Design the bracket that holds a 25 mm gear motor on the deck of a small tracked robot. Take the motor's front face as x = 0, positive toward the sprocket, with the deck's top as z = 0 and the shaft axis at z = 35.

The motor face has a 7 mm boss, 2.5 mm high, and two M3 threads 17 mm apart, one above the other. A 6 mm ring on the shaft ends at x = 3.1, and the sprocket's hub, 9 mm across at its nose, has to touch it. The robot's side plate begins at x = 3 but is cut away round the motor.

The deck is 1.5 mm thick, with 3.4 mm holes at x = -32 and -6.5, 16 mm either side of the axis. Its M3 x 8 screws come from below.

At stall the track pulls with 38 N, 35 mm out from the motor face, at 0.93 N m. We build 1,000 a year.

Two thicknesses are wanted here: a thick foot for threads and a thin upright for the motor. Stock 50 x 50 x 4 angle in 6061-T6 gives the foot as it comes. It is sawn to 40 mm, and the upright is milled down to 2.5 mm.

At 2.5 mm the upright ends level with the motor's boss, so the hub's nose reaches the shaft ring. In a 4 mm wall the ring would sit inside the 7.2 mm boss hole, where a 9 mm nose can't follow.

The foot is 42 mm long and tapped M3 through its full 4 mm, eight pitches, so the deck screws need no nuts.

The upright is 25 mm wide, like the motor, and rounded over the top at 47.5 mm, within the 50 mm leg. The track pull bends it with at most 38 x 34 = 1,290 N mm. At the lower motor screw, where 21.8 mm of width is left, that gives about 57 MPa.

The part in CadQuery (millimetres):

```python
"""Motor bracket. Cut from the stock angle: the foot keeps its wall, and the upright is milled down to the motor's seat."""

import cadquery as cq

MOTOR_HEIGHT = 35  # axis above the deck
M3 = 3
M3_CLOSE = 3.2
ANGLE_LEG, ANGLE_WALL = 50, 4  # stock equal angle
FOOT_L, FOOT_W, FOOT_T = 42, 40, ANGLE_WALL
UPRIGHT_T, UPRIGHT_W, ROOT_R = 2.5, 25, 0.5
UPRIGHT_CORNER_R = 2  # where the upright's edges meet the foot
FOOT_HOLES_X, FOOT_HOLE_PITCH = (-32, -6.5), 32
BOSS_HOLE_D = 7.2
MOUNT_PITCH = 17  # 25 mm gear motor face: two M3 holes

FOOT_HOLES = [(x, s * FOOT_HOLE_PITCH / 2) for x in FOOT_HOLES_X for s in (1, -1)]

heel, top = UPRIGHT_T - FOOT_L, ANGLE_LEG
section = (
    cq.Workplane("XZ")
    .moveTo(heel, 0)
    .lineTo(UPRIGHT_T, 0)
    .lineTo(UPRIGHT_T, top)
    .lineTo(0, top)
    .lineTo(0, FOOT_T + ROOT_R)
    .tangentArcPoint((-ROOT_R, FOOT_T), relative=False)
    .lineTo(heel, FOOT_T)
    .close()
    .extrude(FOOT_W / 2, both=True)
)

upright = (
    cq.Workplane("YZ")
    .moveTo(-FOOT_W / 2, 0)
    .lineTo(FOOT_W / 2, 0)
    .lineTo(FOOT_W / 2, FOOT_T)
    .lineTo(UPRIGHT_W / 2 + UPRIGHT_CORNER_R, FOOT_T)
    .tangentArcPoint((UPRIGHT_W / 2, FOOT_T + UPRIGHT_CORNER_R), relative=False)
    .lineTo(UPRIGHT_W / 2, MOTOR_HEIGHT)
    .threePointArc((0, MOTOR_HEIGHT + UPRIGHT_W / 2), (-UPRIGHT_W / 2, MOTOR_HEIGHT))
    .lineTo(-UPRIGHT_W / 2, FOOT_T + UPRIGHT_CORNER_R)
    .tangentArcPoint((-UPRIGHT_W / 2 - UPRIGHT_CORNER_R, FOOT_T), relative=False)
    .lineTo(-FOOT_W / 2, FOOT_T)
    .close()
    .pushPoints([(0, MOTOR_HEIGHT)])
    .circle(BOSS_HOLE_D / 2)
    .pushPoints([(0, MOTOR_HEIGHT + s * MOUNT_PITCH / 2) for s in (1, -1)])
    .circle(M3_CLOSE / 2)
    .extrude(FOOT_L, both=True)
)

foot_holes = cq.Workplane("XY").pushPoints(FOOT_HOLES).circle(M3 / 2).extrude(FOOT_T)  # tapped M3

result = section.intersect(upright).cut(foot_holes)
```
